Four identical links let the cleaning head of a robot vacuum cleaner float 5 mm up and down while it stays level. Each joins a 3 mm steel pin in the fixed frame to a 3 mm plastic stud on the head, 26 mm apart, in a gap 3.2 mm wide between the two. On the lower links the swing must end at 11.1° either way against two 3 mm pegs on the head, which stand 20 mm from the stud, 25.6° above and below the level line to the pin. When the head catches on a sill, one link may take the robot's whole 28 N push. Dust gets in and nobody lubricates the joints. With four in each robot, the line uses 1,200,000 a year.

Dry joints in dust suggest acetal, which slides on steel and plastic without grease and moulds in a simple two-plate tool.

The pegs set the width. At the end of the swing a peg's centre lies 20 × sin 14.5° = 5 mm from the link's centre line; less the peg's 1.5 mm radius, that leaves 3.5 mm, so the bar is 7 mm wide with round ends. Strength asks for much less: 28 N on the 10 mm² beside a hole is 2.8 MPa.

At 2.6 mm thick it has 0.6 mm of play in the gap. The holes are 3.15 mm, with a lead-in on both faces, so the link fits either way round and on either side.

The model, in CadQuery:

```python
"""Link."""

import cadquery as cq

LEAD_IN = 0.4                               # chamfer at the mouth of a bore
LINK_LENGTH = 26
LINK_W = 7
LINK_T = 2.6

result = (
    cq.Workplane("XY")
    .center(LINK_LENGTH / 2, 0)
    .slot2D(LINK_LENGTH + LINK_W, LINK_W)
    .extrude(LINK_T)
    .faces(">Z")
    .workplane()
    .rarray(LINK_LENGTH, 1, 2, 1)
    .hole(3.15)
    .edges("%CIRCLE")
    .edges(cq.selectors.RadiusNthSelector(0))
    .chamfer(LEAD_IN)
)
```
